- Makes the current for an alternator's main field. It turns at 1,500 rpm inside eight fixed poles and feeds six diodes on the same shaft.
- Output: three phases; 12.7 A of direct current behind the diodes at full load.
- Datum: the core's face on the diode side. The core is 45 mm long and has 12 slots, 9.5 mm wide, from 42 mm radius at their round bottoms to 60 mm under the wedges. Liners are 0.35 mm thick. The slots open outward through mouths 3 mm wide.
- Wedges, 2 mm thick, are slid in lengthwise at 60 mm radius after winding.
- Room: a fixed bearing housing begins at 61 mm; on the other side, a varistor ends at -21 mm.
- Fan-cooled, class H heat.
- One per set, 400 sets a year.

Twelve slots under eight poles let each tooth carry its own coil. Such coils do not cross each other, so the end turns stay short. They stand 12 mm out of the core and end 4 mm before the fixed bearing housing.

A three-phase bridge draws 0.816 × 12.7 = 10.4 A from each phase. In 1.5 mm wire that is 10.4 / 1.77 = 5.9 A/mm², which the moving air has to cool; the load test must confirm it.

Each slot holds 40 conductors, 20 from each neighbouring coil. Their copper is 71 mm² in about 147 mm² of lined slot, roughly half, which leaves room for enamel and for winding by hand. The wire, 1.6 mm over its enamel, passes the 3 mm slot mouths; a winding needle with a 2 mm bore and 0.5 mm walls is 3 mm wide itself, and does not. Eight poles at 1,500 rpm give 100 Hz.

The end turns keep inside 59.5 mm radius. If they stood higher, the wedges could not slide in over them at 60 mm. Varnish then bonds wires, liners and core, so that the turns do not shift while the rotor spins.

The part in OpenSCAD (millimetres):

```openscad
// Exciter rotor winding. Three phases in star at 100 Hz, a coil round each tooth: 75 V behind the diodes at full load.

$fn = 180;

SLOT_W = 9.5;
SLOT_LINER_T = 0.35;
SLOT_WEDGE_T = 2;
EXCITER_L = 45;
EXCITER_OVERHANG = 12;

// Exciter slots
count = 12;
tips = 62;
top = tips - SLOT_WEDGE_T;
bottom = 42;
straight = 4;

eye = bottom - 2;
rim = top - 0.5;

// From a radius to the round bottom of a slot.
module slot(start, inset = 0) {
    half = SLOT_W / 2 - inset;
    middle = bottom + inset + half;
    hull() {
        translate([middle, 0]) circle(r = half);
        translate([middle, -half]) square([start - middle, 2 * half]);
    }
}

module conductors() {
    translate([-straight, 0, 0])
        rotate([90, 0, 90])
            linear_extrude(height = EXCITER_L + 2 * straight)
                for (k = [0 : count - 1])
                    rotate(k * 360 / count) slot(top, SLOT_LINER_T);
}

// The coil ends as a ring, from its flat face at z = 0 up to its rounded end.
module end_ring() {
    depth = EXCITER_OVERHANG - straight;
    rotate_extrude()
        intersection() {
            hull() {
                translate([eye, 0]) square([rim - eye, 1]);
                translate([rim - 3, depth - 3]) circle(r = 3);
                translate([eye + 5, depth - 5]) circle(r = 5);
            }
            // The larger rounding reaches below the flat face.
            square([top, EXCITER_OVERHANG]);
        }
}

union() {
    conductors();
    translate([-straight, 0, 0]) rotate([0, -90, 0]) end_ring();
    translate([EXCITER_L + straight, 0, 0]) rotate([0, 90, 0]) end_ring();
}
```
